The right rear foot of a motorcycle's engine guard can be taken off. This part joins the foot's plate to the guard's rail.

- Datum: the end face of the rail, 25 mm across. From it a 19.8 mm spigot stands 35 mm rearward, with a 6.6 mm level cross hole 15 mm from the face, for an M6 screw.
- The foot's plate is welded on where the axis has run 110 mm. It stands upright and square to the motorcycle, while the rail slants inboard by 7.9°.
- A 4 mm upright fin is welded along the top.
- The joint carries 20 Nm of bending and 15 Nm of twist without play, and must come apart with a key and spanner.
- Water must not stay inside.
- Yearly need: 600.

A piece of the same size of tube as the rail does this: 25 x 2.5 mm in S355, whose 20 mm bore slides over the spigot with 0.2 mm to spare. The screw has to remove that play, so the end is slit 3 mm wide and 45 mm long, beyond the spigot's tip. The slit lies underneath, opposite the fin, where it also drains.

The screw passes through tube and spigot. If friction were lost, it would still stop the 15 Nm of twist, with about 760 N at each side of the spigot. Flats 0.8 mm deep give its head and washer an even seat.

The far end is sawn at 7.9°, so the plate stands square to the motorcycle although the tube doesn't. There are no bends: the part is sawn, milled and drilled. Its bore is masked from the powder coat.

The model, in OpenSCAD:

```openscad
/*
Socket. Plugs on the right rail's spigot. Its end is mitred, so that the foot plate stands square to the motorcycle.

x runs rearward along the tube from the rail's end face, y up and z inboard.
Only the rail's two points are in the motorcycle's axes: x to its left, y rearward, z up.
*/

$fn = 96;

// drawn tube with a smooth bore
tube_d = 25;
wall = 2.5;
tube_r = tube_d / 2;
m6_hole = 6.6;
socket_length = 110;
spigot_screw_at = 15;
// underneath, where it also drains
slit_width = 3;
slit_length = 45;
// flats for the screw's head and washer
seat_x = tube_r - 0.8;
seat_length = 13;
seat_runout = 6;

rail = [[-196, 475, 51], [-150, 808, 51]];
rail_slant = atan2(rail[1][0] - rail[0][0], rail[1][1] - rail[0][1]);

module slot(length, width) {
    hull()
        for (side = [1, -1])
            translate([side * (length - width) / 2, 0])
                circle(d = width);
}

// Slits a tube's end, and gives it the hole and the two flats for the joint screw.
module pinch() {
    difference() {
        children();

        // slit
        rotate([90, 0, 0])
            linear_extrude(tube_d)
                slot(2 * slit_length, slit_width);

        // seats
        rotate([90, 0, 0])
            linear_extrude(2 * tube_d, center = true)
                for (side = [1, -1])
                    translate([spigot_screw_at, side * (seat_x + seat_runout)])
                        slot(seat_length + 2 * seat_runout, 2 * seat_runout);

        // screw hole
        translate([spigot_screw_at, 0, 0])
            cylinder(h = 2 * tube_d, d = m6_hole, center = true);
    }
}

module straight(start, end) {
    translate([start, 0, 0])
        rotate([90, 0, 90])
            linear_extrude(end - start)
                difference() {
                    circle(tube_r);
                    circle(tube_r - wall);
                }
}

module blank() {
    pinch() straight(0, socket_length + tube_r);
}

// the mitre leans with the rail
lean = tube_d * tan(rail_slant);

module offcut() {
    rotate([90, 0, 0])
        linear_extrude(2 * tube_d, center = true)
            polygon([
                [socket_length - lean, -tube_d],
                [socket_length + tube_d, -tube_d],
                [socket_length + tube_d, tube_d],
                [socket_length + lean, tube_d],
            ]);
}

difference() {
    blank();
    offcut();
}
```
